We need heated sealing dies for pouch foil, 120 a year. Two face each other in a vacuum chamber, the second turned half a turn about z. Datum: middle of the die's back, x along it, z up; the sealing plane is y -22.

The back stands on four ceramic spacers, 10 mm across, at x ±94, z ±9.5, with M4 threads in the cooler carrier behind. The seal is at least 5 mm wide on pouches up to 150 mm, at up to 250 °C and 686 N. At x 95 each die carries a shim ring, 10 mm across, on an M3 button screw with a head 5.7 wide and 1.65 high. The two shims alone set the gap of 0.2 mm.

Fit a cartridge heater, 10 x 200, and a thermocouple, a thermal cut-out and an earth screw, these three with M4 threads. Keep the die itself within z ±17; its fittings may stand higher, but not within x ±17, where a drip catcher lies over it at z 18. Return springs begin at x ±107.

The die must be evenly hot and straight. Brass C360 carries heat far better than stainless and, unlike 6061-T6, isn't heat-treated metal that softens at 250 °C. It is milled from bar, 200 x 30 mm, and nickel-plated.

The land is 6 mm wide and 3 mm proud. At each end a 10 mm square pad lies in the same plane, and both are ground together, so only the shims set the gap. That leaves about 180 mm of land for a 150 mm pouch. The pad at x -95 has a pocket, 7 wide and 2 deep, for the facing die's screw head.

The spacers press 1 mm from the pads' centres, so the force that the shims take hardly bends the die. Hot, brass grows about 20 x 10⁻⁶ x 230 x 94 = 0.43 mm at the carrier's screws; 5 mm holes give M4 0.5 mm.

The heater runs the full length, in a bore reamed from both ends and stepped at its mouths, with a set screw below. The three other M4 holes open upward.

The part in build123d (millimetres):

```python
"""Die. Land and pads are ground in one pass, so the shims alone set the gap."""

import math
from build123d import *

RIGHT = (1, 0, 0)
FRONT = (0, -1, 0)
BACK = (0, 1, 0)
DOWN = (0, 0, -1)
UP = (0, 0, 1)
SIDES = (-1, 1)
CUT = Mode.SUBTRACT
COUNTERBORE = {3: (6, 3.5), 4: (7.5, 4.5), 5: (9.5, 5.5), 6: (11, 6.5)}
SEAL_W = 6
DIE_L, DIE_H, DIE_D, DIE_LAND, HEATER_D, HEATER_Y = 200, 30, 22, 3, 10, 9.5
HEATER_MOUTH = (11, 5)  # the bore's ends are stepped, for drill and heater to start in
DIE_PAD = 10
SHIM_POCKET = (7, 2)
SHIM_X = (DIE_L - DIE_PAD) / 2
DIE_SCREWS = [(i * (SHIM_X - 1), k * 9.5) for i in SIDES for k in SIDES]  # the force enters behind the pads, so the dies don't bow
DIE_SCREW_HOLE, DIE_SENSOR_X, DIE_EARTH_X = (5, 8), 35, 60  # hole and counterbore are wide, for the die's growth


def facing(at, way):
    """The place whose z points along way."""
    return Plane(at, z_dir=way).location


def on_y(points, y, about=(0, 0, 0)):
    return [(about[0] + x, y, about[2] + z) for x, z in points]


def both(size):
    return (-size / 2, size / 2)


def block(x, y, z, mode=Mode.ADD):
    """A box between the limits x, y and z."""
    with Locations(tuple(sum(limits) / 2 for limits in (x, y, z))):
        Box(*(abs(b - a) for a, b in (x, y, z)), mode=mode)


def bosses(places, way, d, length, mode=Mode.ADD):
    with Locations(*[facing(at, way) for at in places]):
        Cylinder(d / 2, length, align=(Align.CENTER, Align.CENTER, Align.MIN), mode=mode)


def holes(places, way, d, depth):
    bosses(places, way, d, depth, CUT)


def turned(profile, places=((0, 0, 0),), way=UP, mode=Mode.ADD):
    """Revolves a closed profile of (diameter, height) at each place."""
    with BuildPart() as body:
        with BuildSketch(Plane.XZ):
            Polygon(*[(d / 2, z) for d, z in profile], align=None)
        revolve(axis=Axis.Z)
    with Locations(*[facing(at, way) for at in places]):
        add(body.part, mode=mode)


def point_of(d):
    """The length of a 118 degree drill's point."""
    return d / 2 / math.tan(math.radians(59))


def drilled(places, way, d, depth):
    turned([(0, 0), (d, 0), (d, depth), (0, depth + point_of(d))], places, way, CUT)


def front_plane(y):
    """A sketch plane seen from the front: x to the right, z upward."""
    return Plane.XZ.offset(-y)


depth = DIE_D

body, (hole, wide), sunk = DIE_D - DIE_LAND, DIE_SCREW_HOLE, COUNTERBORE[4][1]
with BuildPart() as part:
    block(both(DIE_L), (-body, 0), both(DIE_H))
    with BuildSketch(front_plane(-body)) as land:
        Rectangle(DIE_L, SEAL_W)
        with GridLocations(2 * SHIM_X, 0, 2, 1):
            Rectangle(DIE_PAD, DIE_PAD)
        fillet(land.vertices().sort_by_distance((0, 0, 0))[:4], 1.7)
    extrude(amount=depth - body)
    holes([(-DIE_L / 2, -HEATER_Y, 0)], RIGHT, HEATER_D, DIE_L)
    for i in SIDES:
        drilled([(i * DIE_L / 2, -HEATER_Y, 0)], (-i, 0, 0), *HEATER_MOUTH)
    turned([(0, 0), (wide, 0), (wide, sunk), (hole, sunk), (hole, body), (0, body)], on_y(DIE_SCREWS, -body), BACK, CUT)
    holes([(SHIM_X, -HEATER_Y, 0)], FRONT, 3, depth)  # the shim's screw
    holes([(-SHIM_X, SHIM_POCKET[1] - DIE_D, 0)], FRONT, SHIM_POCKET[0], depth)  # room for the other die's shim screw
    holes([(x, -HEATER_Y, DIE_H / 2) for x in (-DIE_SENSOR_X, DIE_SENSOR_X, DIE_EARTH_X)], DOWN, 4, DIE_H / 2)
    holes([(0, -HEATER_Y, -DIE_H / 2)], UP, 4, DIE_H / 2)  # the heater's set screw

result = part.part
```
